Closing the belly of a toy quadcopter, this part carries its battery, cameras and lower hinge bearings; from the body's middle (nose toward −y, z up from the ground), the nose's light strip meets it at z = 24, and a 32 mm wide upper shell at 7.4 by the rear hinges and 10 at the tail. The upper shell's 3.4 mm pivots, which take 1.4 mm screws, end 1.2 mm below the knuckles' seats at (±21, −17, 22.3) and (±21, 18.5, 7.4), where 10 mm knuckles with sprung 45° teeth, 3.1 to 4.3 mm from the axis, swing about 130° and bring knocks of 0.4 N·m. A 23 × 12 mm battery slides in from the tail at z = 10.2 up to y = −22.1, a camera tilts 30° on 2.6 mm pins at y = −33.5, z = 9.1, another looks down at y = 27, and a warm 19 × 40 mm board lies between, at z = 6.1, on 1 mm screws at (−7.5, −13.1) and (7.5, 7.2). A clamp on 1.2 mm screws at (±9, −26.7, 16.8) presses the tilting camera's pins down, and a key under the battery, 1 mm wide and deep at x = 8.5, must pass the tail; 200,000 a year.

So many seats in one piece, at this volume, call for injection moulding; ABS takes knocks, and I keep the walls at 1 mm with 0.6° of draft. Under each knuckle stands a lug with a socket 1.2 mm deep, so that the pivot is held at its tip as well as its root. The lugs are cored from below to a 2.2 mm seat, which takes a third off their 3.3 mm; that is still over twice the walls, so the seats may sink, and the first mouldings must be checked for it. A shoulder beside each lug shares the open arm's stop with the upper shell. Notches 0.8 mm deep lie 0.3 mm past the ends of the swing, so the tooth keeps pulling the arm onto its stop.

The battery runs on two rails 0.9 mm wide, whose front ends rise to z = 13.5 and stop it. At the nose, two cheeks hold the camera's pins in half-round saddles, which the clamp closes from above, and a bulkhead behind limits the tilt. Twelve slots of 11 × 1.6 mm let air in under the warm board.

CAD program (FreeCAD, mm):

```python
"""Lower shell."""

import FreeCAD as App
import Part
from FreeCAD import Vector
from math import atan2, cos, radians, sin, tan

FAR = 90  # beyond every piece
DRAFT, BOSS_DRAFT = 0.6, 1  # degrees: polished flat walls, and all that is round
SHUT_OFF = 3  # degrees, where the halves of a mould close on each other
PLAY = 0.15  # each side of a running fit
SLIP = 0.1  # each side of a piece that is laid in
SCREW_PILOT = 0.95
VIDEO_PILOT = 0.8
HINGE_HOLE = 1.7
BOSS_D = 3
WALL = 1
HALF_WIDTH, SPINE_HALF, BEVEL_DEPTH, BEVEL_BLEND = 16, 12.2, 2.7, 0.8
NOSE_Y, TAIL_Y, BELLY_Z, BACK_Z = -39.5, 38.5, 2.7, 37.4
BROW_R, RUMP_R, HEEL_R, CHIN_R = 7, 5.5, 7, 6.5
NOSE_LEAN = 1.5  # degrees, above and below the band
BAND_Z = 24
TAIL_SEAM_Z = 10
NOTCH_HALF, NOTCH_Z, CHEEK_X = 12, 16.6, 12.5
BELLY_VENTS_Y, BELLY_VENT = range(-18, 16, 3), (11, 1.6)
HINGE_X, KNUCKLE_D = 21, 10
FORK_GAP = 6.6
UPPER_LUG_H = 3.7
LOWER_LUG_H = 3.3
LUG_DISH = 0.3
OPEN_STOP = 3, 5.8  # a shoulder at the fork's root bears on the neck's flank, so far along it
SHOULDER_REACH = 3.1, 1  # the shoulder runs on beside the lug, so far at the lug and at its far edge
PIVOT_D = 3.6
PIVOT_SPIGOT = 1.2
PIVOT_SEAT_T = 2.2
LUG_RIBS = (-4.5, 4.5)
CORE_RADII = (2.85, 3.95)
LEAF_ANGLE = 25
TOOTH_LAND = 0.3
DETENT_DEPTH, DETENT_BEYOND = 0.8, 0.3  # each notch lies beyond its stop: 1.5 N keep the arm on the stop, and 30 N mm move it on
ARMS = {
    "front": dict(hinge_y=-17, fork_z=22.3, motor_z=26, offset=3.5, angle=-40.5, folded=90),
    "rear": dict(hinge_y=18.5, fork_z=7.4, motor_z=5.6, offset=-4.5, angle=38, folded=-90),
}
BEAM_W = 9.6
BEAM_LOW = -3.4
NECK_KINKS = (8, 7)
NECK_ROOTS = (115, -45)
CORNERS = [("front", 1), ("front", -1), ("rear", 1), ("rear", -1)]
CAMERA_Y = -33.5
CAMERA_Z = 9.1
CAMERA_TRAVEL = 30
CAMERA_H = 12.2
CAMERA_BACK = 2
LENS_D = 7
TRUNNION_D = 2.6
LENS_L = 2.8
LENS_DOME = 0.7
RIBBON_SLOT = 6.5
SILL_DROP = 2.5
CLAMP_Z = 16.8
CLAMP_SCREWS = [(9, -26.7), (-9, -26.7)]
BELLY_CAMERA_Y = 27
VIDEO_Z = 6.1
VIDEO_SCREWS = [(-7.5, -13.1), (7.5, 7.2)]
LID_T = 1
CASE_W = 23
CASE_H = 12
CASE_Z = 10.2
CASE_Y = (-22.1, 43.6)
KEY_X = 8.5
KEY_W = 1
KEY_H = 1
RAIL_X, RAIL_W, RAIL_TOP, GUIDES_Y = 10, 0.9, 13.5, (-15, 4, 25.5)
LUG_ROOF = FORK_GAP + UPPER_LUG_H - LUG_DISH - WALL  # above the lower lug
CASE_TOP = CASE_Z + CASE_H
LID_Z = CASE_TOP - LID_T
FLOOR_Z = BELLY_Z + WALL
BULKHEAD_Y = CAMERA_Y + CAMERA_BACK * cos(radians(CAMERA_TRAVEL)) + CAMERA_H / 2 * sin(radians(CAMERA_TRAVEL))  # stops the camera's tilt


def slope(angle):
    return tan(radians(angle))


def polar(r, angle):
    return Vector(r * cos(radians(angle)), r * sin(radians(angle)), 0)


def both_sides(half):
    """A whole outline from its half at +x."""
    return [*half, *((-x, y) for x, y in reversed(half))]


def polygon(points):
    return Part.makePolygon([*points, points[0]])


def outline(corners):
    """A closed wire through corners (point, radius)."""
    arcs = []
    for i, (p, r) in enumerate(corners):
        a = (corners[i - 1][0] - p).normalize()
        b = (corners[(i + 1) % len(corners)][0] - p).normalize()
        half = a.getAngle(b) / 2
        middle = p + (a + b).normalize() * (r / sin(half) - r)
        arcs.append((p + a * (r / tan(half)), middle, p + b * (r / tan(half))))
    edges = []
    for arc, following in zip(arcs, arcs[1:] + arcs[:1]):
        edges += [Part.Arc(*arc).toShape(), Part.makeLine(arc[2], following[0])]
    return Part.Wire(edges)


def grown(points, amount):
    """The corners of an outline whose sides all move outward by amount."""
    corners = [Vector(x, y, 0) for x, y in points]
    before, after = corners[-1:] + corners[:-1], corners[1:] + corners[:1]
    turn = 1 if sum(p.cross(q).z for p, q in zip(corners, after)) > 0 else -1
    moved = []
    for a, p, b in zip(before, corners, after):
        u, v = (p - a).normalize(), (b - p).normalize()
        k = turn * amount / (1 + u.dot(v))
        moved.append((p.x + (u.y + v.y) * k, p.y - (u.x + v.x) * k))
    return moved


def pad(points, z0, z1, draft):
    """Extrudes a plan from z0 to z1; it narrows by the draft on its way."""
    end = grown(points, -abs(z1 - z0) * slope(draft))
    return Part.makeLoft([polygon([Vector(x, y, z) for x, y in plan]) for plan, z in ((points, z0), (end, z1))], True, True)


def across(points, x0, x1):
    """Extrudes an outline in (y, z) along x."""
    return Part.Face(polygon([Vector(x0, y, z) for y, z in points])).extrude(Vector(x1 - x0, 0, 0))


def along(points, y0, y1):
    """Extrudes an outline in (x, z) along y."""
    return Part.Face(polygon([Vector(x, y0, z) for x, z in points])).extrude(Vector(0, y1 - y0, 0))


def block(x0, x1, y0, y1, z0, z1, draft):
    return pad([(x0, y0), (x1, y0), (x1, y1), (x0, y1)], z0, z1, draft)


def boss(spots, d, z0, z1, draft=0):
    """Round bosses or holes of diameter d at z0, which narrow by the draft toward z1."""
    h, way = abs(z1 - z0), Vector(0, 0, 1 if z1 > z0 else -1)
    if draft:
        return [Part.makeCone(d / 2, d / 2 - h * slope(draft), h, Vector(x, y, z0), way) for x, y in spots]
    return [Part.makeCylinder(d / 2, h, Vector(x, y, z0), way) for x, y in spots]


def nose_y(z):
    return NOSE_Y - (z - BAND_Z) * slope(NOSE_LEAN)


def tail_y(z):
    return TAIL_Y + (z - TAIL_SEAM_Z) * slope(DRAFT)


def flank_x(z):
    """The flanks of the upper and lower shell agree at the band."""
    return HALF_WIDTH - (BAND_Z - ARMS["rear"]["fork_z"] - (z - BAND_Z)) * slope(DRAFT)


def hull(inset=0):
    """The body's skin with the draft of the lower shell, or a skin so far inside it."""
    bevel = BEVEL_DEPTH / (HALF_WIDTH - SPINE_HALF)
    edge, overshoot = SPINE_HALF - inset * tan(atan2(bevel, 1) / 2), HALF_WIDTH + 0.5 - SPINE_HALF

    def side_view(x, shrink):
        top, low = BACK_Z - shrink, BELLY_Z + shrink
        corners = [(nose_y(low) + shrink, low, CHIN_R), (tail_y(low) - shrink, low, HEEL_R), (tail_y(top) - shrink, top, RUMP_R), (nose_y(top) + shrink, top, BROW_R)]
        return outline([(Vector(x, y, z), r - shrink) for y, z, r in corners])

    outer = inset + overshoot * bevel
    skin = Part.makeLoft([side_view(-edge - overshoot, outer), side_view(-edge, inset), side_view(edge, inset), side_view(edge + overshoot, outer)], True, True)
    skin = skin.common(along(both_sides([(flank_x(z) - inset, z) for z in (-10, 45)]), -FAR, FAR))
    if not inset:
        skin = skin.makeFillet(BEVEL_BLEND, [e for e in skin.Edges if e.BoundBox.XLength < 1])
    return skin


def seam():
    """The shells' joint from the side: along the band, down behind the front hinge, and aft along the belly."""
    front, rear, half = ARMS["front"], ARMS["rear"], KNUCKLE_D / 2 + 0.6
    steps = [(front["hinge_y"] - half, BAND_Z, front["fork_z"]), (front["hinge_y"] + half + 1.2, front["fork_z"], rear["fork_z"])]
    line = [(-FAR, BAND_Z)]
    for y, high, low in steps:
        line += [(y, high), (y + (high - low) * slope(SHUT_OFF), low)]
    rise = rear["hinge_y"] + half
    return [*line, (rise, rear["fork_z"]), (rise + 0.5, TAIL_SEAM_Z), (FAR, TAIL_SEAM_Z)]


def lug_plan(arm, side, root, z, grow=0):
    """A hinge lug from above: round about the hinge, and straight from there to x = root."""
    y, r = ARMS[arm]["hinge_y"], KNUCKLE_D / 2 + grow
    start, end = Vector(side * HINGE_X, y - r, z), Vector(side * HINGE_X, y + r, z)
    straight = Part.makePolygon([start, Vector(side * root, y - r, z), Vector(side * root, y + r, z), end])
    return Part.Wire([*straight.Edges, Part.Arc(end, Vector(side * (HINGE_X + r), y, z), start).toShape()])


def by_hinge(arm, side, points):
    """Points about a hinge, given outward from the body and toward the side where the open arm's neck lies."""
    return [(side * (HINGE_X + out), ARMS[arm]["hinge_y"] + neck_side(arm) * aside) for out, aside in points]


def stop_face(arm):
    """Two points on the flank of the neck that leads when the arm opens, about the hinge at the top of the fork."""
    a = ARMS[arm]
    root, kink = polar(KNUCKLE_D / 2 - 0.2, NECK_ROOTS[0]), Vector(NECK_KINKS[0], abs(a["offset"]) + BEAM_W / 2, 0)
    run, lean = (kink - root).normalize(), (a["fork_z"] + FORK_GAP - a["motor_z"] - BEAM_LOW) * slope(DRAFT)
    turn = App.Rotation(Vector(0, 0, 1), abs(a["angle"]))
    spots = [turn.multVec(root + run * s + Vector(run.y, -run.x, 0) * lean) for s in OPEN_STOP]
    return [(spot.x, spot.y) for spot in spots]


def stop_plan(arm, side, root):
    """The shoulder from above, from x = root outward."""
    near, far = stop_face(arm)
    return by_hinge(arm, side, [(root - HINGE_X, near[1]), near, far, (root - HINGE_X, far[1])])


def shoulder(arm, side):
    """The open arm's stop, which ties into the lower lug."""
    plan, low = stop_plan(arm, side, HALF_WIDTH - 2 * WALL), ARMS[arm]["fork_z"]
    high, (near, far) = low + FORK_GAP, (plan[0][1], plan[-1][1])
    stop = pad(plan, high, low - LOWER_LUG_H, DRAFT)
    return stop.common(across([(near, high), (far, high), (far, low - SHOULDER_REACH[1]), (near, low - SHOULDER_REACH[0])], -FAR, FAR))


def key_notch():
    """The sill lets the battery's key pass, so that the battery goes in one way only."""
    low = CASE_Z - KEY_H - 2 * PLAY
    return [(KEY_X + way * (KEY_W / 2 + gap), z) for way, gap, z in ((-1, 0.3, low), (1, 0.3, low), (1, 0.5, CASE_Z), (-1, 0.5, CASE_Z))]


def hinges():
    return [(arm, side, (side * HINGE_X, ARMS[arm]["hinge_y"])) for arm, side in CORNERS]


def heading(angle, side):
    return angle if side > 0 else 180 - angle


def neck_side(arm):
    """The side of a left arm's knuckle that its neck leaves by."""
    return -1 if ARMS[arm]["offset"] > 0 else 1


def tooth_section(tip_z, top_z, aside=0):
    """Across a detent's tooth, or its notch."""
    return [(y + aside, z) for y, z in both_sides([(TOOTH_LAND / 2, tip_z), (TOOTH_LAND / 2 + top_z - tip_z, top_z)])]


def detent_notches(arm, side):
    """Where the leaf's tooth stands in the lower lug, open and folded."""
    a, way, notches = ARMS[arm], side * neck_side(arm), []
    for end, beyond in (("angle", way * DETENT_BEYOND), ("folded", -way * DETENT_BEYOND)):
        notch = across(tooth_section(-DETENT_DEPTH, 0.1, beyond), CORE_RADII[0], KNUCKLE_D / 2 + 1)
        notch.rotate(Vector(0, 0, 0), Vector(0, 0, 1), heading(a[end] + neck_side(arm) * LEAF_ANGLE, side))
        notch.translate(Vector(side * HINGE_X, a["hinge_y"], a["fork_z"]))
        notches.append(notch)
    return notches


def pivot_d(below_root):
    return PIVOT_D - 2 * below_root * slope(DRAFT)


def lower_fittings():
    """Camera bay, bosses, battery rails and the belly camera's pocket."""
    # bulkhead behind the camera, upright where the camera meets it
    lean = (CLAMP_Z - CAMERA_Z) * slope(DRAFT * 2)
    bulkhead = across([(BULKHEAD_Y, 0), (BULKHEAD_Y + WALL + 0.3, 0), (BULKHEAD_Y + WALL + 0.1, CLAMP_Z - 0.2), (BULKHEAD_Y + lean, CLAMP_Z - 0.2), (BULKHEAD_Y, CAMERA_Z - 3.8)], -HALF_WIDTH, HALF_WIDTH)
    fittings = []
    cuts = [along(both_sides([(RIBBON_SLOT / 2, CAMERA_Z - SILL_DROP), (RIBBON_SLOT / 2 + 0.6, CLAMP_Z)]), BULKHEAD_Y - 1, BULKHEAD_Y + 2)]
    for side in (1, -1):
        fittings.append(block(side * (CHEEK_X - 0.1), side * (CHEEK_X + WALL + 0.1), NOSE_Y, BULKHEAD_Y + 0.7, 0, CAMERA_Z - SLIP, DRAFT))
        # the battery runs on a rail from the door, and home against the rail's raised front end
        rail, home = (side * RAIL_X, side * (RAIL_X + RAIL_W), BULKHEAD_Y + 0.5), CASE_Y[0] + (LID_Z - RAIL_TOP) * slope(DRAFT)
        fittings.append(block(*rail, TAIL_Y, CASE_Z, 0, -DRAFT))
        fittings.append(block(*rail, home, RAIL_TOP, 0, -DRAFT))
        # guides with a lead-in keep it midway, and lead the upper shell's wall home
        inner, outer = CASE_W / 2 + SLIP, HALF_WIDTH - WALL - SLIP
        for y, rim in zip(GUIDES_Y, (RAIL_TOP, ARMS["rear"]["fork_z"], TAIL_SEAM_Z)):  # tied to the wall as high as that goes
            fittings.append(pad([(side * x, y + dy) for x, dy in ((inner, -0.5), (outer, -0.5), (outer, 0.5), (inner + 0.8, 0.5), (inner, -0.1))], RAIL_TOP, 0, -DRAFT))
            fittings.append(block(side * (RAIL_X + 0.5), side * (HALF_WIDTH + 1), y - 0.5, y + 0.5, min(rim, CASE_Z - 0.5), 0, -DRAFT))
            if rim < RAIL_TOP:
                cuts.append(along([(side * (outer - 0.8), RAIL_TOP), (side * (outer + 0.2), RAIL_TOP), (side * (outer + 0.2), RAIL_TOP - 1.7)], y - 1, y + 1))
        for y in (ARMS["front"]["hinge_y"] + rib for rib in LUG_RIBS):  # behind the front lug
            fittings.append(block(side * (CASE_W / 2 + 1.6), side * (HALF_WIDTH + 1), y - 0.45, y + 0.45, ARMS["front"]["fork_z"] - 0.3, 0, -DRAFT))
    cuts.append(across([(TAIL_Y - 3, CASE_Z), (TAIL_Y, CASE_Z), (TAIL_Y, TAIL_SEAM_Z - 0.2)], -HALF_WIDTH, HALF_WIDTH))
    fittings += boss(CLAMP_SCREWS, BOSS_D, CLAMP_Z, 0, -BOSS_DRAFT)
    fittings += boss(VIDEO_SCREWS, BOSS_D, VIDEO_Z, 0, -BOSS_DRAFT)
    fittings += boss([(-x, y) for x, y in VIDEO_SCREWS], BOSS_D / 2, VIDEO_Z, 0, -BOSS_DRAFT)
    fittings += boss([(0, BELLY_CAMERA_Y)], LENS_D + 2 * WALL, BELLY_Z + LENS_DOME + LENS_L, 0, -BOSS_DRAFT)
    return bulkhead.multiFuse(fittings).removeSplitter().cut(cuts).common(hull(WALL / 2))


def camera_notch():
    return both_sides([(CHEEK_X, 0), (NOTCH_HALF, NOTCH_Z)])


def lower_lug_room(arm, side):
    """A lower lug is cored out from below."""
    low, high = ARMS[arm]["fork_z"] - LOWER_LUG_H - 1, ARMS[arm]["fork_z"] - PIVOT_SEAT_T
    return Part.Face(lug_plan(arm, side, HALF_WIDTH + 0.6, low, -WALL)).extrude(Vector(0, 0, high - low))


def belly_vent(y):
    x, r = (BELLY_VENT[0] - BELLY_VENT[1]) / 2, BELLY_VENT[1] / 2
    a, b, c, d = Vector(-x, y - r, 0), Vector(x, y - r, 0), Vector(x, y + r, 0), Vector(-x, y + r, 0)
    slot = Part.Wire([
        Part.makeLine(a, b),
        Part.Arc(b, Vector(x + r, y, 0), c).toShape(),
        Part.makeLine(c, d),
        Part.Arc(d, Vector(-x - r, y, 0), a).toShape(),
    ])
    return Part.Face(slot).extrude(Vector(0, 0, FLOOR_Z + 0.1))


lugs, lug_rooms = [], []
for arm, side, at in hinges():
    top = ARMS[arm]["fork_z"]
    root = SPINE_HALF + 1 if arm == "rear" else HALF_WIDTH - WALL
    lugs.append(Part.makeLoft([lug_plan(arm, side, root, top), lug_plan(arm, side, root, top - LOWER_LUG_H, -LOWER_LUG_H * slope(DRAFT))], True, True))
    lugs.append(shoulder(arm, side))
    lug_rooms.append(lower_lug_room(arm, side))
shell = hull().multiFuse(lugs).cut(lug_rooms)
shell = shell.cut(hull(WALL))
shell = shell.cut(across([*seam(), (FAR, 50), (-FAR, 50)], -FAR, FAR))
shell = shell.cut(along(camera_notch(), -FAR, BULKHEAD_Y))
shell = shell.fuse(lower_fittings()).removeSplitter()

cuts = []
for arm, side, at in hinges():
    top = ARMS[arm]["fork_z"]
    socket = pivot_d(LUG_ROOF) + 2 * SLIP
    cuts += boss([at], socket, top, top - PIVOT_SPIGOT, DRAFT)
    cuts += boss([at], socket + 2 * 0.25, top, top - 0.3, 45)  # chamfers the socket's mouth
    cuts += boss([at], HINGE_HOLE, top, top - LOWER_LUG_H)
    cuts += detent_notches(arm, side)
cuts.append(along(key_notch(), TAIL_Y - 3, FAR))
trunnion_x = CHEEK_X + WALL + 0.3
cuts.append(Part.makeCylinder(TRUNNION_D / 2, 2 * trunnion_x, Vector(-trunnion_x, CAMERA_Y, CAMERA_Z), Vector(1, 0, 0)))
cuts += boss(CLAMP_SCREWS, SCREW_PILOT, CLAMP_Z, CLAMP_Z - 4)
cuts += boss(VIDEO_SCREWS, VIDEO_PILOT, VIDEO_Z, BELLY_Z + 0.6)
cuts += boss([(0, BELLY_CAMERA_Y)], LENS_D + SLIP, 0, CASE_Z)
cuts += [belly_vent(y) for y in BELLY_VENTS_Y]

result = shell.cut(cuts).removeSplitter()
Part.show(result)
```
